- Bolted under a robot's turning carriage, it meets a roller on the base at either end of the turn.
- Datum: floor of the carriage's groove, 201 mm from the turning axis; heights measured downward.
- Groove: 25.5 wide, 5 deep, 70 long plus round ends, running radially; two M10 threads 22 apart along it.
- One bought buffer on each flank: 66 × 24 × 25 with its steel plate, two M5 screws 54 apart, centred 18.5 down.
- Roller: 32 across, meets the buffers between 12.6 and 30.5 down.
- Keep above 45 down, where a lever swings.
- Loads: 2,450 N·m drive torque, 12 kN at the roller. A runaway brings at least 865 J.
- Yearly need: 400.

A plain block does this job, so I saw it from bright C45 flat bar, 25.4 × 31.75, and drill it. The bar's own width fits the groove with 0.1 mm of play, and the groove's wall takes the side force instead of the screws.

The screws only hold the block against tipping. 12 kN acting 19 mm from mid-groove, over half the width, gives 12 × 19 / 12.7 = 18 kN, or 9 kN for each M10. Their heads sink into 11 mm counterbores.

The length of 70 backs the whole 66 mm buffer. The M5 threads run right through the block, so one pair of holes serves both buffers, and screws from the two sides do not meet.

The drive's peak is covered by the buffer. The runaway needs more: a 66 mm buffer takes only about a third of its energy, and the other 580 J or more would strike the block hard. So I ask the base's designer for a steel crush tube where the roller's lever comes to rest at each end, 40 mm long and at most 25 across, with the lever's end stops set back behind it. With its first fold pressed in beforehand, it is to fold at 33 kN: over 20 mm that takes 33 × 20 = 660 J. The drive's 12 kN doesn't fold it. After a runaway, tube, buffer and the roller's pin are replaced.

Polyurethane doesn't do there. The 66 mm buffer holds 66 × 24 × 22 mm = 35 cm³, so a pad of the same grade needs at least 70 cm³. Between the lever's 25.4 mm edge and a stop 46 mm long, that is 70,000 / (25.4 × 46) = 60 mm thick, and it would bow out instead of being squeezed.

The tube's stroke must be short, because the roller runs outward along the buffer as the lever gives way, and the buffer ends at 201 + 33 = 234 mm from the turning axis. A softer tube, folding at 22 kN over 30 mm, would let the lever swing some 18° further and the roller run from 205 to 235 mm, past that end. Over 20 mm the lever swings some 12° further, and the roller stops at about 226 mm, still on the buffer.

By then the lever stands so steeply to the buffer that the tube's 33 kN means some 57 kN at the roller. That is 57 × 19 / 12.7 = 85 kN, or 43 kN for each M10; in class 12.9 they hold 56 kN.

The roller's 25 mm pin bends, but holds. The 57 kN act 26 mm above the lever, which makes 57,000 × 26 / 1,530 = 970 MPa. Its tempered steel yields at some 750 MPa, and a round pin gives way only at about 1.7 times that. The lever's pivot is pulled with some 47 kN, 51 mm above its seat, and isn't shown to hold. So I also ask for a thicker pivot, seated deeper in the base. Until the base has the tubes, the set-back stops and that pivot, a runaway is not covered.

CAD program (CadQuery, mm):

```python
"""Stop dog."""

import cadquery as cq

CLEARANCE = {3: 3.4, 4: 4.5, 5: 5.5, 6: 6.6, 8: 9, 10: 11, 12: 13.5}
DOG_L = 70
DOG_W = 25.4
DOG_H = 31.75
DOG_SINK = 5
DOG_SCREWS = 22
J1_BUFFER = (66, 24, 25)
J1_BUFFER_SCREWS = 54

DOG_CBORE, DOG_BUFFER_Z = 11, DOG_SINK + 1.5 + J1_BUFFER[1] / 2

part = cq.Workplane("XY").box(DOG_L, DOG_W, DOG_H, centered=(True, True, False))

# Screw holes
part = (
    part.faces(">Z")
    .workplane(origin=(0, 0, DOG_H))
    .pushPoints([(-DOG_SCREWS / 2, 0), (DOG_SCREWS / 2, 0)])
    .cboreHole(CLEARANCE[10], 17, DOG_CBORE)
)

# Buffer screws
part = part.cut(
    cq.Workplane("XZ", origin=(0, 0, DOG_BUFFER_Z))
    .pushPoints([(-J1_BUFFER_SCREWS / 2, 0), (J1_BUFFER_SCREWS / 2, 0)])
    .circle(5 / 2)
    .extrude(DOG_W, both=True)
)

result = part
```
